We need the piece of tank wall that carries the two low-voltage bushings. The tank is a steel cylinder, 330 mm outside radius and 3.42 thick, and your piece is welded into an opening in it.

Measured from the tank's axis, the bushings point outward at 17° left and right, at one height. Each wants a flat face 322.5 mm from the axis and a 56 mm hole. Outside, a porcelain flange 86 across stands 3.2 mm off that face. Inside, a cushion 84 across bears on the back. Two lugs on the porcelain, 9 wide and 62 over both, point up and down and must stop it turning; fired porcelain varies by 3%.

Each bushing passes a single conductor with 694 A at 60 Hz. There is hot oil inside, weather outside, and up to 69 kPa. 400 a year.

A magnetic wall closed round one conductor heats up at 694 A, so this piece is 304 stainless. It spans 61° and 146 mm, which keeps the tank's steel at least 73 mm from either conductor's centre.

The flange lies partly below the tank's curve, so each seat is a sunk flat. It is 96 across at the foot of a 35° flank. After the 6 mm bend about 92 stay flat, 3 mm clear of the flange all round and enough for the cushion behind.

Milling the seats would need thick plate. I press a laser-cut blank instead, with the curve and both seats in one die. It keeps the wall's 3.42 mm, so it butt welds flush.

The holes are pierced after pressing. The notches are milled 10.5 wide and 65 over both; lugs fired 3% large measure 9.3 and 63.9 and still enter.

CAD program (CadQuery, mm):

```python
"""LV insert. Stainless, so that no magnetic steel closes round a single LV stud; butt welded into the wall and ground flush."""

import math
import cadquery as cq


def tan(degrees):
    return math.tan(math.radians(degrees))


TANK_R = 330
WALL = 3.42
INSERT_ARC, INSERT_H = 61, 146  # degrees and height of the non-magnetic plate round both LV bushings
SEAT_D, SEAT_AT, SEAT_SLOPE, SEAT_BEND = 96, 322.5, 35, 6  # the flats sunk into it
LV_AZ = (-17, 17)
LV_HOLE = 56
KEYWAY_W = 10.5
NOTCH_R = 32.5
KEY_CORNER = 1.6


def wall_sector(arc, height, inside, outside):
    """Part of a ring about the y axis, astride +z."""
    return (
        cq.Workplane("ZY")
        .center((inside + outside) / 2, 0)
        .rect(outside - inside, height)
        .revolve(arc, (-(inside + outside) / 2, 0, 0), (-(inside + outside) / 2, 1, 0))
        .rotate((0, 0, 0), (0, 1, 0), -arc / 2)
    )


def insert_form(skin, margin=0):
    """All that lies behind the LV insert's oil side (skin 0) or its air side (skin WALL), with that margin of height and degrees."""
    inset, depth = WALL - skin, 2 * (TANK_R - SEAT_AT)
    floor = SEAT_D / 2 + inset * tan(SEAT_SLOPE / 2)
    seat = cq.Workplane(
        obj=cq.Solid.makeCone(
            floor,
            floor + depth / tan(SEAT_SLOPE),
            depth,
            pnt=cq.Vector(0, 0, SEAT_AT - inset),
            dir=cq.Vector(0, 0, 1),
        )
    ).rotate((0, 0, 0), (0, 0, 1), 90)

    form = wall_sector(INSERT_ARC + margin, INSERT_H + margin, TANK_R / 2, TANK_R - inset)
    for azimuth in LV_AZ:
        form = form.cut(seat.rotate((0, 0, 0), (0, 1, 0), azimuth))
    form = form.faces("%CONE").edges("%BSPLINE").fillet(SEAT_BEND + skin)
    return (
        form.edges("%CIRCLE")
        .filter(lambda edge: abs(edge.radius() - floor) < 0.01)
        .fillet(SEAT_BEND + inset)
    )


hole = (
    cq.Workplane("XY", origin=(0, 0, SEAT_AT))
    .circle(LV_HOLE / 2)
    .extrude(-WALL)
    .union(
        cq.Workplane("XY", origin=(0, 0, SEAT_AT))
        .rect(KEYWAY_W, 2 * NOTCH_R)
        .extrude(-WALL)
        .edges("|Z")
        .fillet(KEY_CORNER)
    )
)

plate = insert_form(WALL).cut(insert_form(0, WALL))
for azimuth in LV_AZ:
    plate = plate.cut(hole.rotate((0, 0, 0), (0, 1, 0), azimuth))

result = plate
```
